A collet chuck draws its collet in by a turning thread, and this pin keeps the collet from turning along. It sits radially; distances are from the chuck's axis.
- Collet: 31.75 mm body, sliding past. Keyway 3.2 mm wide, floor at 14.4. With the collet fully drawn, the keyway ends 3.15 mm beyond the pin's centreline.
- Housing: 6 mm hole from 15.9 to 24, then a flat-bottomed 8.5 mm pocket out to the surface at 44, threaded M10 down to 30.
- An M10 × 10 set screw clamps the pin and must end below the surface. Tightening it must not twist the pin out of line with the keyway.
- Worst load: 20 N m of torque from the collet.
- It must be replaceable from outside, and able to be turned into line by hand.
- 3,000 a year.

The keyway sets the tip: 3 mm wide between two flats and 4 mm long, so it stays inside the keyway when the collet is fully drawn. It ends at 14.6, which is 0.2 mm off the floor. At about 15.2 mm from the axis, 20 N m is 1.3 kN; on a lever of 1.3 mm that bends the tip's root with roughly 350 MPa. 42CrMo4 at 45 HRC takes it.

The pin is turned from bar, and flats and screwdriver slot are milled in line, so the slot shows where the tip points. The shank is ground to 5.92 mm for the 6 mm hole.

An 8 mm head rests on the pocket's floor. Its top is bevelled by 1.5 mm, so the screw rubs at about half the radius at which the head grips its seat, and can't drag the pin round. The top at 33 leaves the screw 1 mm below the surface.

The model, in OpenSCAD:

```openscad
// Guide pin.

$fn = 96;

slot_w = 1.2;  // for a screwdriver
slot_depth = 1.5;
// for the 5C keyway, 3.2 wide and an inch long at least
key_w = 3;
key_l = 4;
key_tip = 14.6;
key_root = 16.5;
guide_pin_hole = 6;
guide_pin_play = 0.08;
guide_pin_seat = 24;
guide_pin_head_d = 8;
guide_pin_top = 33;
guide_pin_crown = 1.5;  // the screw rubs at half the radius of the seat, and so can't drag the pin round
eps = 0.01;

module head() {
    r = guide_pin_head_d / 2;
    rotate_extrude()
        polygon([
            [0, guide_pin_seat],
            [r, guide_pin_seat],
            [r, guide_pin_top - guide_pin_crown],
            [r - guide_pin_crown, guide_pin_top],
            [0, guide_pin_top]
        ]);
}

module shank() {
    translate([0, 0, key_root])
        cylinder(d = guide_pin_hole - guide_pin_play, h = guide_pin_top - key_root);
}

module key() {
    h = guide_pin_seat - key_tip;
    translate([0, 0, key_tip])
        linear_extrude(h)
            intersection() {
                circle(d = key_l);
                square([guide_pin_hole, key_w], center = true);
            }
}

module slot() {
    translate([-guide_pin_head_d / 2 - 1, -slot_w / 2, guide_pin_top - slot_depth])
        cube([guide_pin_head_d + 2, slot_w, slot_depth + eps]);
}

difference() {
    union() {
        head();
        shank();
        key();
    }
    slot();
}
```
